- A forefinger turns this wheel to trim the focus of a handheld instrument. It drives only a rotary encoder, so torque is tiny.
- Datum: the wheel's front face, 0.5 mm behind the bracket that holds the encoder.
- Shaft: 6 mm in diameter, ending 11.5 mm behind the datum. From 3.5 mm on it has a flat, 1.5 mm from the axis.
- The encoder's M7 bush reaches 1.5 mm behind the datum and stands still.
- Window in the case: from 1.2 mm ahead of the datum to 13.4 mm behind it. The case is rounded to a 9.7 mm radius there, and the wheel mustn't stand proud.
- Thin gloves, sweat and dust, -10 to 40 °C.
- Yearly need: 4,000.

Grip matters more than strength here. The wheel is cut from extruded 6063 aluminium bar whose section already has eight shallow flutes and 56 fine grooves (72 at an even pitch, less the two that each flute swallows), so the lathe only has to face, bore and chamfer it. It is drawn with a bare finish; clear anodising would protect it from sweat.

It is 18.6 mm in diameter, 0.4 mm inside the case's curve, and 12.6 mm long, which leaves 0.8 mm at the rear of the window. Both ends are chamfered.

The 6.02 mm bore fits the shaft closely. A recess 7.6 mm wide and 2 mm deep clears the fixed bush. An M3 set screw at mid length, 6.3 mm back, lands well within the flat, so the wheel can't slip round. A 5 mm screw ends more than 2 mm below the surface, where the finger doesn't feel it.

CAD program (CadQuery, mm):

```python
"""Focus wheel."""

import cadquery as cq

WHEEL_D = 18.6
WHEEL_L = 12.6
WHEEL_RIBS = 72
FLUTES = 8
FLUTE_D = 3
FLUTE_DEPTH = 0.5
RIB_DEPTH = 0.25
WHEEL_BORE = 6.02
WHEEL_RECESS_D = 7.6
WHEEL_RECESS_L = 2
WHEEL_SET_D = 3
WHEEL = ((WHEEL_D / 2 - 0.8, 0), (WHEEL_D / 2, 0.6), (WHEEL_D / 2, WHEEL_L - 0.6), (WHEEL_D / 2 - 0.8, WHEEL_L))


def turned(outline, bore):
    """A round piece from its outline (r, z) and a plain bore."""
    return (
        cq.Workplane("XZ")
        .polyline([*outline, (bore / 2, outline[-1][1]), (bore / 2, outline[0][1])])
        .close()
        .revolve(360, (0, 0, 0), (0, 1, 0))
    )


def ribbed(d, length, ribs, flutes):
    """A drawn bar with straight ribs."""
    return (
        cq.Workplane("XY")
        .circle(d / 2)
        .extrude(length)
        .polarArray(d / 2, 180 / ribs, 360, ribs)
        .polygon(4, 2 * RIB_DEPTH)
        .cutBlind(length)
        .polarArray((d + FLUTE_D) / 2 - FLUTE_DEPTH, 0, 360, flutes)
        .circle(FLUTE_D / 2)
        .cutBlind(length)
    )


recess = cq.Workplane("XY").circle(WHEEL_RECESS_D / 2).extrude(WHEEL_RECESS_L)
set_hole = cq.Workplane("XZ", origin=(0, 0, WHEEL_L / 2)).circle(WHEEL_SET_D / 2).extrude(-WHEEL_D)

result = (
    ribbed(WHEEL_D, WHEEL_L, WHEEL_RIBS, FLUTES)
    .intersect(turned(WHEEL, WHEEL_BORE))
    .cut(recess)
    .cut(set_hole)
)
```
